- Holds and shields the nose camera of a small drone. Datum: z = 0 on the bottom plate's top face, nose toward -y.
- Two round posts, 5 mm across and 20 mm tall, at (±12.5, -43.5). A plate is screwed down on them at z = 20. Its nose has a notch 13 mm wide, open ahead of y = -53, into which the lens rises above about 27 degrees of tilt.
- Camera 14 x 14 x 8 mm, pivoting at y = -57.5, z = 9.5, with M2 threads 3 mm deep in both sides. The lens is 12 mm across and ends 11.5 mm ahead of the pivot.
- The pilot sets the tilt by hand, at least from 20 to 35 degrees up; it must then stay put.
- A tie 2.5 mm wide passes under the upper plate at y = -50.8. Its head, 4.4 mm square and 3.4 mm tall, hangs under the plate at x = -14.6. Two small tie heads, 2.6 mm tall, sit at (±9, -62). From each a band 1.8 mm wide and 0.8 mm thick runs forward over the bottom plate and round its edge.
- Falls on to grass.
- 300 a year.

The camera must be clamped yet still turn. Each side has a cheek only 2 mm thick, with a 7.4 mm boss that alone touches the case. An M2 screw pulls the boss against the camera, and the cheek gives. Elsewhere the case has at least 0.3 mm a side.

The lens looks out through a U-shaped opening 13.2 mm wide. The bottom of the U stops the lens at 15 degrees, and the inside of the chin stops the case at 40.

A sleeve slides over each post. Three ribs inside leave 4.92 mm for the 5 mm post, so they crush slightly and grip. The sleeves are 19.7 mm tall, so the upper plate clamps on the posts and not on plastic. Recesses clear the ties' bands and heads. The upper recess is 4 mm deep for the sake of the head: at 1.6 mm, enough for the band alone, the head would cut 0.4 mm into the guard's side at x = -12.8.

I print it in PA12 powder, which needs no mould or supports and is nearly as strong across its layers as along them. It does not cushion, so the face has to stand ahead of the lens. With the face 2 mm further back, the lens rim would lead at every tilt: by about 0.5 mm at 20 degrees, 1.25 mm at 35 and 1.5 mm at 40. Those 2 mm are 1.84 mm square to the slope, and put the face about 0.6 mm ahead of the rim at 35 degrees and 0.3 mm at 40. The ground or a flat stone then meets the face first; a small or pointed stone can still reach the lens through the opening. The chin's underside overhangs the bottom plate's edge by about 1.5 mm at most, and the recesses for the small ties' bands run out through it. About 7 mm higher, the face's rounded lower corners overhang that edge by about 3.6 mm. The opening's edges may show in the picture: this is still to be tried with the camera, and they must be bevelled if they do. The model below has no bevel there.

The model, in CadQuery:

```python
"""Camera guard. Drawn where it sits on the drone: z = 0 is the ground, 6.5 mm below the bottom plate's top face."""

from math import cos, radians, sin
import cadquery as cq

BELLY = 2.5  # the craft rests on the heads of the lower frame screws
BOTTOM_T = 4
BAY_H = 20
DECK = BELLY + BOTTOM_T
CEILING = DECK + BAY_H
FRONT_POST = (12.5, -43.5)
POST_D = 5
DIPOLE_TIE_X = 9
DIPOLE_TIE_Y = -62
CAMERA_Y = -57.5
CAMERA_Z = DECK + 9.5
TILT_MIN = 15
TILT_MAX = 40
CAMERA_W = 14
CAMERA_DEPTH = 8
LENS_D = 12
GUARD_HALF, GUARD_BROW_Y, GUARD_CHIN_Y, GUARD_OPENING, GUARD_EDGE = 12.8, -67.3, -75.7, 13.2, 1.2  # the face stands ahead of the lens rim at every tilt
GUARD_JAW = [(0, -2.4, 8.5), (GUARD_HALF, 7, 7)]  # across and up the sloping face from the deck, corner radius
SLEEVE_OD, SLEEVE_ID, SLEEVE_H = 7.8, POST_D + 0.4, BAY_H - 0.3  # shorter than a standoff, so that the screws clamp on metal
GRIP_RIBS, GRIP_RIB_D, GRIP_BORE = 3, 1.6, POST_D - 0.08  # crush ribs in each sleeve grip the standoff; the wall gives between them
CAMERA_PLAY, CHEEK_T, CHEEK_SPAN = 0.3, 2, (-62, -47.5)  # play a side; between these two y the cheeks are thin and springy
PIVOT_D, PIVOT_LEAD_IN = 7.4, 0.6  # only a boss on each cheek touches the case, and its screw clamps it there
CAMERA_SCREW_X, CAMERA_SCREW_HOLE, CAMERA_SCREW_RECESS = 10.5, 2.4, 4.4
NOSE_TIE_Y = -50.8
TIE_W = 2.5
TIE_HEAD_H = 3.4  # hangs under the upper plate, beside the guard
SMALL_TIE_W = 1.8


def camera_plane(tilt):
    """The camera's own frame at that tilt: z looks out of the lens, y toward its top."""
    return cq.Plane((0, CAMERA_Y, CAMERA_Z), (1, 0, 0), (0, -cos(radians(tilt)), sin(radians(tilt))))


def sleeve_bore():
    """The room for a standoff in a printed sleeve, less the ribs that grip it. Their round ends lead the standoff in."""
    rib = (
        cq.Workplane("XY")
        .circle(GRIP_RIB_D / 2)
        .extrude(SLEEVE_H - 1)
        .edges("%CIRCLE")
        .fillet(0.4 * GRIP_RIB_D)
        .translate((SLEEVE_ID / 2 + GRIP_RIB_D / 4, 0, 0.5))
    )
    bore = cq.Workplane("XY").circle(SLEEVE_ID / 2).extrude(BAY_H)
    for i in range(GRIP_RIBS):
        bore = bore.cut(rib.rotate((0, 0, 0), (0, 0, 1), 90 + i * 360 / GRIP_RIBS))
    return bore.union(cq.Workplane("XY").circle(GRIP_BORE / 2).extrude(BAY_H))


post_x, post_y = FRONT_POST
pocket_w, bore = CAMERA_W + 2 * CAMERA_PLAY, sleeve_bore()
face = cq.Plane((0, GUARD_CHIN_Y, DECK), (1, 0, 0), (0, -BAY_H, GUARD_BROW_Y - GUARD_CHIN_Y))
boss = (
    cq.Workplane("XY")
    .circle(PIVOT_D / 2)
    .extrude(-(GUARD_HALF - CAMERA_W / 2))
    .faces("<Z")
    .edges()
    .chamfer(PIVOT_LEAD_IN)
)

(chin_x, chin_y, chin_r), (jaw_x, jaw_y, jaw_r) = GUARD_JAW
outline = (
    cq.Sketch()
    .polygon([
        (chin_x, chin_y),
        (jaw_x, jaw_y),
        (GUARD_HALF, 3 * BAY_H),
        (-GUARD_HALF, 3 * BAY_H),
        (-jaw_x, jaw_y),
        (chin_x, chin_y),
    ])
    .vertices(">>Y[-2]")
    .fillet(jaw_r)
    .reset()
    .vertices("<Y")
    .fillet(chin_r)
    .reset()
    .faces()
    .val()
    .moved(cq.Location(face))
)
guard = (
    cq.Workplane(obj=cq.Solid.extrudeLinear(outline, cq.Vector(0, 3 * BAY_H, -3 * BAY_H)))
    .faces(cq.selectors.DirectionMinMaxSelector(face.zDir, True))
    .edges()
    .chamfer(GUARD_EDGE)
    .intersect(
        cq.Workplane("XY", origin=(0, post_y - 2 * BAY_H, DECK))
        .box(4 * GUARD_HALF, 2 * BAY_H, BAY_H, centered=(True, False, False))
    )
)
for x in (-post_x, post_x):
    sleeve = cq.Workplane("XY", origin=(x, post_y, DECK)).circle(SLEEVE_OD / 2).extrude(SLEEVE_H)
    guard = guard.union(sleeve).cut(bore.translate((x, post_y, DECK)))
guard = guard.cut(
    cq.Workplane("XY", origin=(0, NOSE_TIE_Y, DECK + SLEEVE_H))
    .box(4 * GUARD_HALF, BAY_H, BAY_H, centered=(True, False, False))
)

# The bottom of the U stops the lens; the inside of the chin stops the case
guard = guard.cut(
    cq.Workplane(camera_plane(TILT_MIN))
    .center(0, BAY_H - LENS_D / 2)
    .slot2D(2 * BAY_H, GUARD_OPENING, 90)
    .extrude(BAY_H)
)
for tilt, ahead, low in (
    (TILT_MAX, CAMERA_DEPTH / 2, -CAMERA_W / 2 - 0.5),
    (TILT_MIN, CAMERA_DEPTH / 2 + 0.4, 0),
):
    guard = guard.cut(
        cq.Workplane(camera_plane(tilt))
        .workplane(offset=ahead)
        .center(0, low + BAY_H)
        .rect(pocket_w, 2 * BAY_H)
        .extrude(-2 * BAY_H)
    )
guard = guard.cut(
    cq.Workplane("XY", origin=(0, CAMERA_Y - CAMERA_W / 2 - 0.8, DECK))
    .box(pocket_w, 2 * BAY_H, 6, centered=(True, False, False))
)
guard = guard.cut(
    cq.Workplane("XY", origin=(0, sum(CHEEK_SPAN) / 2, DECK))
    .rect(2 * (GUARD_HALF - CHEEK_T), CHEEK_SPAN[1] - CHEEK_SPAN[0])
    .extrude(BAY_H)
    .edges("|Z")
    .fillet(1.5)
)
for side in (-1, 1):
    cheek = cq.Plane((side * GUARD_HALF, CAMERA_Y, CAMERA_Z), (0, 1, 0), (side, 0, 0))
    guard = (
        guard.union(cq.Workplane(obj=boss.val().moved(cq.Location(cheek))))
        .copyWorkplane(cq.Workplane(cheek))
        .pushPoints([(0, 0)])
        .cboreHole(CAMERA_SCREW_HOLE, CAMERA_SCREW_RECESS, GUARD_HALF - CAMERA_SCREW_X, GUARD_HALF)
    )

# Room for the receiver's tie above and the dipole's ties below
guard = guard.cut(
    cq.Workplane("XY", origin=(0, NOSE_TIE_Y, CEILING))
    .rect(4 * GUARD_HALF, TIE_W + 2.5)
    .extrude(-(TIE_HEAD_H + 0.6))
)
for x in (-DIPOLE_TIE_X, DIPOLE_TIE_X):
    tie = cq.Workplane("XY", origin=(x, DIPOLE_TIE_Y, DECK))
    guard = guard.cut(tie.rect(4, 5).extrude(3.2))
    guard = guard.cut(tie.center(0, -6).rect(SMALL_TIE_W + 0.8, 12).extrude(1.2))

result = guard
```
